In an electric cylinder, a pair of taper roller bearings holds the ball screw. Design the ring between the lower bearing and the spigot that clamps it. The ring also has to carry an oil seal.

Heights count from the bearing's outer ring, away from the bearing.

- The ring sits in the same 120 mm bore as the bearing. The spigot, 100 mm inside and 120 outside, presses on it at nominally 14 mm.
- That distance varies from leg to leg, and the bearing rings must end up nipped by about 0.03 mm.
- The bearing's cage needs 4 mm of free depth to turn in, inside 100 mm diameter.
- Seal: 68 × 85 × 8 mm, running on a sleeve that is already in place.
- A 75 mm lock nut turns just below and reaches 0.5 mm into the ring.
- The leg's whole push passes through, 127 kN at peak.
- 72 a year, in grease.

The stack inside 14 mm is tight: 4 mm for the cage, 8 for the seal and 2 left for a floor that stops it. The ring is therefore a stepped disc, with a 100 mm recess toward the bearing, an 85 mm seal seat and a 78 mm hole that clears the lock nut by 1.5 mm all round.

Thrust runs straight through the outer band, from 100 to 120 mm, where both neighbours press. Less its chamfers that is about 2,900 mm², so 127 kN makes 44 MPa, and plain S355 will do.

The outside is 0.04 mm under the bore, so the ring slides in by hand and still centres the seal. Outside and seal seat are turned in one chucking to keep them concentric.

No fixed thickness would give a 0.03 mm nip in every leg. The fitter measures the stack, and the flat back is ground to suit. That face has no steps, so grinding leaves the seal seat as it was. A ring turned to 14 mm would have nothing to spare for grinding: even a leg that measures the nominal 14 mm needs 14.03. So the ring is turned 14.5 mm thick, with the extra 0.5 mm on the back, which serves legs up to 14.47 mm. The chamfers on the back are 0.5 mm deeper too, so that grinding doesn't leave sharp edges.

CAD program (build123d, mm):

```python
"""Bearing spacer, as turned. The bearing's outer ring presses on the face at z = 14; the flat back lies on z = -0.5, and is ground to about z = 0."""

from build123d import *

ON_BASE = (Align.CENTER, Align.CENTER, Align.MIN)


def run_out(bore):
    """How far the tapping drill goes on under a blind thread."""
    return 3 * bore.pitch * (not bore.through)


def drill(bores):
    """Cuts the holes out of the part that is being built."""
    for bore in bores:
        with Locations(Plane(bore.at, z_dir=bore.along)):
            for d, depth in ((bore.tap, bore.depth), (bore.d, bore.depth + run_out(bore)), bore.sink):
                if d:
                    Cylinder(d / 2, depth, align=ON_BASE, mode=Mode.SUBTRACT)


def chamfered(points):
    """Points (diameter, z) or (diameter, z, chamfer) as a plain list of (radius, z)."""
    corners, out = [Vector(p[0] / 2, p[1]) for p in points], []
    for k, p in enumerate(points):
        ways = [corners[(k + step) % len(points)] - corners[k] for step in (-1, 1)]
        out += [corners[k] + way.normalized() * p[2] for way in ways] if len(p) > 2 else [corners[k]]
    return [(v.X, v.Y) for v in out]


def half_section(points):
    with BuildSketch(Plane.XZ) as half:
        Polygon(*chamfered(points), align=None)
    return half.sketch


RUNNING = 0.04
LOCK_NUT_D = 75
THRUST_D = 120
CAGE_ROOM = 4
SEAL_D = 85
SEAL_W = 8
SEAL_FLOOR = 2
LIP_T = SPACER_T = CAGE_ROOM + SEAL_W + SEAL_FLOOR  # the spacer is ground to suit, so that the spigot nips the outer rings by 0.03
BELL_BORE = 100
GRINDING = 0.5  # to spare on the flat back; its chamfers are deeper by as much
SPACER_D, SPACER_BORE = THRUST_D - RUNNING, LOCK_NUT_D + 3
BEARING_SPACER = [(SPACER_D, -GRINDING, 1 + GRINDING), (SPACER_D, SPACER_T, 1), (BELL_BORE, SPACER_T, 0.5), (BELL_BORE, SPACER_T - CAGE_ROOM), (SEAL_D, SPACER_T - CAGE_ROOM, 0.5),
                  (SEAL_D, SEAL_FLOOR), (SPACER_BORE, SEAL_FLOOR), (SPACER_BORE, -GRINDING, 0.5 + GRINDING)]
points = BEARING_SPACER
bores = ()

with BuildPart() as piece:
    revolve(half_section(points), Axis.Z)
    drill(bores)

result = piece.part
```
